- Closes the bottom outlet of a drone's spray tank, feeds the pump's suction line and takes back surplus liquid.
- Datum: the lower end face of the tank's spout, on its upright axis.
- A flat gasket, 39.5 x 30 mm and 1.6 mm thick as squeezed, lies under that face.
- A union nut holds the part. Its inner shoulder is 4.6 mm below the datum, with a 36.3 mm bore there and 42.6 mm above it. The part enters the nut through its M42 x 2 thread, which leaves 39.8 mm. The nut ends 7.5 mm below the datum.
- Two level connections, 90 degrees apart, for M10 x 1 stubs 7 mm long. Each needs a flat seat 17 mm across for its O-ring.
- Pressure is only the liquid's head, 0.025 bar, but hoses tug on the connections.
- Pesticides and washing; 200 a year.

The union nut lets this part keep its angle while it is tightened, so the two ports stay where the hoses need them. That calls for a plain flanged bowl. The flange is 39.6 mm across and 3 mm thick, between gasket and nut. The body is 36 mm across and passes the nut's bore.

The ports lie 16.5 mm below the datum. Their 17 mm seats then start 0.5 mm below the nut and end where the bottom's rounding begins. On a 36 mm cylinder a full 17 mm flat needs a cut of 2.13 mm, so each is spot-faced 2.2 mm deep. That leaves 5.8 mm of wall for the thread, enough to stand hose tug.

The cavity narrows to 20 mm and both ports open into it. Its floor is 4 mm thick.

Polypropylene resists the chemicals. At 200 a year it is turned from rod, then milled and tapped.

CAD program (build123d, mm):

```python
"""Outlet cap. z = 0 is the tank's underside, 18 mm above the brief's datum; z points up."""

import math
from build123d import *

PITCH = {3: 0.5, 4: 0.7, 5: 0.8}
BOWL_TOP, BOWL_SHOULDER, BOWL_R = -19.6, -22.6, 18  # a union nut draws the bowl onto its gasket, so the ports stay where they are pointed
BOWL_OUT = [(BOWL_R - 2, -45), (BOWL_R, -43, -2), (BOWL_R, BOWL_SHOULDER), (19.8, BOWL_SHOULDER), (19.8, BOWL_TOP)]
BOWL_IN = [(14, BOWL_TOP), (10, BOWL_TOP - 4), (10, -41), (0, -41)]
PORT_THREAD = 10
PORT_PITCH = 1
PORT_Z = -34.5
OUTLET_SPOT = (17, 2.2)


def half_section(points, axis=Axis.Z):
    """The closed half section of a round piece, ready to revolve about Z or X."""
    plane = Plane.XZ if axis == Axis.Z else Plane((0, 0, 0), x_dir=(0, 1, 0), z_dir=(0, 0, -1))
    with BuildSketch(plane) as sketch:
        with BuildLine():
            for a, b in zip(points, [*points[1:], points[0][:2]]):
                if len(b) == 3:
                    RadiusArc(a[:2], b[:2], b[2])
                else:
                    Line(a[:2], b)
        make_face()
    return sketch.sketch


def tapped(d, depth, drilled=0, pitch=None):
    """A tapped hole down from z = 0, with its core drilled further."""
    core = (d - (pitch or PITCH[d])) / 2
    rest = [(core, -depth), (core, -drilled), (0, -drilled - 0.6 * core)] if drilled else [(0, -depth)]
    with BuildPart() as hole:
        revolve(half_section([(0, 1), (d / 2, 1), (d / 2, -depth), *rest]), Axis.Z)
    return hole.part


def facing(at, way):
    """A place whose z points the given way."""
    return Plane(at, z_dir=way).location


def polar(r, angle, z=0):
    return (r * math.cos(math.radians(angle)), r * math.sin(math.radians(angle)), z)


UP = (Align.CENTER, Align.CENTER, Align.MIN)
BOWL_PORTS = [facing(polar(BOWL_R - OUTLET_SPOT[1], a, PORT_Z), polar(1, a)) for a in (0, 90)]  # suction, return

with BuildPart() as part:
    revolve(half_section([(0, BOWL_OUT[0][1]), *BOWL_OUT, *BOWL_IN]), Axis.Z)
    with Locations(*BOWL_PORTS):
        Cylinder(OUTLET_SPOT[0] / 2, OUTLET_SPOT[1], align=UP, mode=Mode.SUBTRACT)
        add(tapped(PORT_THREAD, 10, pitch=PORT_PITCH), mode=Mode.SUBTRACT)

result = part.part
```
